A gear reducer stands on a steel stand and drives a turntable's toothed ring. To set the tooth backlash, a fitter slackens the reducer's foot bolts and pushes it toward the ring in small, even steps. Your part, on the stand's outer edge, gives him the means and keeps the setting.

Heights are from the stand's top surface, sideways sizes from the reducer's oil drain.

- Stand: 20 mm thick; its edge has two M10 threads, 22 to either side, 10 below the top.
- Reducer foot: about 23 mm high, its end face 4.5 mm behind the stand's edge. The face runs from 57 mm on one side to 120 on the other, and falls back by 1° each way from the middle.
- Drain: a boss of 32 mm, centred 28 up, stands 4.5 mm out past the stand's edge. Oil must run out freely.

Reducer and motor weigh about 100 kg, so sliding takes 0.3 x 100 x 9.8 = 294 N, about 300 N. The tightened foot bolts hold the tooth forces. The part comes off when the reducer is removed. 60 a year.

Pushing in small steps calls for screws, so this is a bar that carries two M10 jack screws. They stand 92 mm apart, both on the foot's end face, and the fitter can keep the reducer square as he moves it. They press 10 mm above the stand, near the middle of the foot's height, and lock nuts keep the setting.

With only 300 N to push, strength does not decide the thickness. The 12 mm plate gives the M10 threads 1.2 diameters of length, so no nuts need welding on. S235 plate is cut to shape and tapped; there is nothing to bend.

The bar is 128 x 53 mm. Two 11 mm holes take the bolts into the stand's edge, and undoing those two bolts frees the reducer's way out.

A notch 56 mm wide opens the top edge down to 4 mm above the stand. It clears the drain boss by 12 mm at each side and 8 below, so the plug can be reached and the oil runs out over the bar.

The part in OpenSCAD (millimetres):

```openscad
// Jack bar. Its two screws push the reducer toward the ring to set the backlash, and hold it there; the oil drains through the notch
// y points up from the underside of the stand's plate, so the stand's top surface is at y = 20; z = 0 lies against the stand's edge

$fn = 96;

PLATE_T = 20;
JACK_L = 128;
JACK_H = 53;
JACK_DROP = 8;
JACK_T = 12;
JACK_NOTCH = 56;
JACK_BOLTS = 44;
JACK_SCREWS = 92;
JACK_Z = 10;
JACK_NOTCH_Z = 24;
CLEAR_M10 = 11;
eps = 0.01;

function both(size) = [-size / 2, size / 2];

// A box between limits, with its upright edges rounded.
module block(xs, ys, zs, radius) {
    translate([0, 0, zs[0]])
        linear_extrude(zs[1] - zs[0])
            offset(r = radius)
                offset(delta = -radius)
                    translate([xs[0], ys[0]])
                        square([xs[1] - xs[0], ys[1] - ys[0]]);
}

module drill(diameter, depth, places) {
    for (p = places)
        translate([p[0], p[1], -eps])
            cylinder(d = diameter, h = depth + 2 * eps);
}

JACK_HOLES = [for (x = both(JACK_BOLTS)) [x, PLATE_T / 2]];
JACK_THREADS = [for (x = both(JACK_SCREWS)) [x, PLATE_T + JACK_Z]];

difference() {
    block(both(JACK_L), [-JACK_DROP, JACK_H - JACK_DROP], [0, JACK_T], 6);
    block(both(JACK_NOTCH), [JACK_NOTCH_Z, 2 * JACK_H], [-eps, JACK_T + eps], 8);
    drill(CLEAR_M10, JACK_T, JACK_HOLES);
    drill(10, JACK_T, JACK_THREADS);  // M10
}
```
